The rotating top of a drone's outrunner motor joins magnet ring, shaft and propeller. Heights are from the motor's seat. A steel ring, 87 mm outside and 84 mm inside, ends at 26 mm and hangs from this part. The 12 mm shaft is bonded in; its head, 15 mm across and 2.8 mm high, finishes 0.2 mm below the propeller's seat at 36 mm. The propeller's 35 mm hub is held by four M3 screws on a 23 mm circle. Below, the part bears on a bearing's inner ring at 24 mm, 15.8 mm across, and must clear a fixed hub 29 mm wide that ends at that height, and windings up to 23 mm. It transmits 4 N m and 105 N upward at 4000 rpm, in rain, and must let cooling air out. 900 a year.

Everything here turns about one axis, so I turn it from 6061-T6, then mill the hollow underside and the openings. A spigot 3 mm deep centres the steel ring for bonding, and the rim above carries its full 87 mm. In the middle a 32 mm hub, 10 mm thick above the hollow underside, gives the M3 screws ample thread.

The shaft's head sits in a recess in the hub's top. Thrust therefore pulls the hub against the head, and does not depend on the glue. Underneath, a 15 mm boss touches only the bearing's inner ring; around it the underside is cut back to 26 mm, clear of the fixed hub and the windings.

For the air I mill six large windows with 3.2 mm corners. The spokes left are 3.5 mm wide, and about 6 mm deep at the hub, falling to 4 mm at the rim. At 4 N m each takes 17 N at the rim, about 30 MPa at its root even as a plain cantilever.

The model, in build123d:

```python
"""Bell."""

from build123d import *

BEARING_D = 12
BEARING_W = 6
BEARINGS_AT = (3.5, 18)
RETAINED = 0.03  # room for retaining compound in the bonded seats
BELL_D = 87
FLUX_ID = 84
BELL_Z = 26
BELL_RIM_H = 4
BELL_RIM_ID = 80
BELL_SPIGOT = 3
BELL_HUB_D, BELL_TOP, SPOKES, SPOKE_W, WINDOW_R = 32, 36, 6, 3.5, 3.2
SHAFT_HEAD_D = 15
SHAFT_HEAD_H = 3
SPACER_D = 15
BASE_H = BEARINGS_AT[1] + BEARING_W
HUB_SCREW_R = 11.5
UP = (Align.CENTER, Align.CENTER, Align.MIN)


def turned(profile):
    """A solid of revolution about z from (radius, z) corners."""
    with BuildPart() as part:
        with BuildSketch(Plane.XZ):
            Polygon(*profile, align=None)
        revolve(axis=Axis.Z)
    return part.part


def tube(outside, inside, length, start=0):
    return turned([(inside / 2, start), (outside / 2, start), (outside / 2, start + length), (inside / 2, start + length)])


def bell_profile():
    """As turned, before the underside is hollowed and the windows are milled."""
    rim, spigot, hub, bore, top = BELL_D / 2, FLUX_ID / 2 - RETAINED, BELL_HUB_D / 2, (BEARING_D + RETAINED) / 2, BELL_Z + BELL_RIM_H
    recess, low = SHAFT_HEAD_D / 2 + 0.2, BELL_Z - BELL_SPIGOT
    return [
        (recess, BELL_TOP), (hub, BELL_TOP), (hub, top + 3), (hub + 1, top + 2), (BELL_RIM_ID / 2 - 1, top), (rim - 0.8, top), (rim, top - 0.8), (rim, BELL_Z),
        (spigot, BELL_Z), (spigot, low + 0.4), (spigot - 0.4, low), (bore, low), (bore, BELL_TOP - SHAFT_HEAD_H - 0.4), (bore + 0.4, BELL_TOP - SHAFT_HEAD_H), (recess, BELL_TOP - SHAFT_HEAD_H),
    ]


def bell_windows():
    with BuildSketch() as windows:
        Circle(BELL_RIM_ID / 2 - 0.5)
        Circle(BELL_HUB_D / 2 + 1.5, mode=Mode.SUBTRACT)
        with PolarLocations(0, SPOKES // 2, 0, 180):
            Rectangle(BELL_D, SPOKE_W, mode=Mode.SUBTRACT)
        fillet(windows.vertices(), WINDOW_R)
    return windows.sketch


with BuildPart() as bell:
    add(turned(bell_profile()))
    add(tube(BELL_RIM_ID, SPACER_D, BELL_SPIGOT, BELL_Z - BELL_SPIGOT), mode=Mode.SUBTRACT)
    Cylinder(SPACER_D, BASE_H, align=UP, mode=Mode.SUBTRACT)
    extrude(bell_windows(), amount=BELL_TOP, dir=(0, 0, 1), mode=Mode.SUBTRACT)
    with PolarLocations(HUB_SCREW_R, 4, 45):
        Hole(1.5)

result = bell.part
```
